At the foot of a tilting post, a cross axle carries a cam follower at each end. Design that axle. One per machine makes 100 a year.

Everything is symmetrical about the post's centre. The post's two steel side plates are 10 mm thick, with outer faces 110 mm apart, and the axle is fixed in both. Two 6 mm cam plates stand outside, with inner faces 150 mm apart. The followers have M10 x 1.25 studs, 23 mm long, whose first 11 mm is a plain 10 mm shank. Their collar is 21 mm across, and the 12 mm wide roller starts 0.6 mm beyond the axle's end. Each roller carries up to 1.6 kN, nearly square to the post.

A gas spring with a plain 6 mm rod stands on the axle's middle and pushes down with 130 N. It is dropped in blind from above. At the lowest setting two screw heads, 20 mm either side of centre, land on the axle's top.

The rollers should run centred on the cam plates. With an axle 144 mm long, each roller's middle is 78.6 mm out and the plate's is 78 mm, which is close enough.

I turn it from 25 mm S355 bar, which welds readily. The roller's load acts 23 mm outside the side plate: 1,600 × 23 = 37 N·m, or about 25 MPa at the drilled section.

Each end has a reamed 10 mm seat for the follower's plain shank, with the thread behind it, so the thread carries no side load. Reaming and tapping wait until the post is welded.

A flat runs along the top, 10.5 mm from the axis. It clocks the axle in flatted holes in the side plates, and gives the two screw heads a level landing. In its middle is a 6.5 mm seat, 10 mm deep, with a 13 mm funnel that catches the gas spring's rod.

The model, in FreeCAD:

```python
"""Follower axle, along z about the post's centre, with its top toward +y. Each end has a reamed seat, 11.5 deep, for the plain shank of a CF10-1 follower, and M10 x 1.25 behind it, down to 26; the two are drawn as one 10 mm bore. The gas spring stands in the middle of its flat."""

import FreeCAD as App
import Part
from FreeCAD import Vector

AXLE_D = 25
AXLE_L = 144
AXLE_TAP = 26
AXLE_DRILL = 32
AXLE_FLAT = 10.5
GAS_SEAT_D, GAS_SEAT_DEPTH, GAS_FUNNEL_D = 6.5, 10, 13  # it only pushes, so its plain rod stands in a seat in the follower axle
Y, Z = Vector(0, 1, 0), Vector(0, 0, 1)


def section(corners):
    """Half a turned section, from (radius, z) corners."""
    points = [Vector(x, 0, z) for x, z in corners]
    return Part.Face(Part.makePolygon(points + points[:1]))


r, end = AXLE_D / 2, AXLE_L / 2
half = [(0, end - AXLE_DRILL), (4.4, end - AXLE_DRILL), (4.4, end - AXLE_TAP), (5, end - AXLE_TAP), (5, end), (r - 0.5, end), (r, end - 0.5)]
axle = section(half + [(x, -z) for x, z in half[::-1]]).revolve(Vector(0, 0, 0), Z, 360)
axle = axle.cut(Part.makeBox(AXLE_D, r, AXLE_L, Vector(-r, AXLE_FLAT, -end)))

top = Vector(0, AXLE_FLAT, 0)
seat = Part.makeCylinder(GAS_SEAT_D / 2, GAS_SEAT_DEPTH, top, -Y)
funnel = Part.makeCone(GAS_FUNNEL_D / 2, 0, GAS_FUNNEL_D / 2, top, -Y)
axle = axle.cut(seat.fuse(funnel)).removeSplitter()

result = axle
Part.show(result)
```
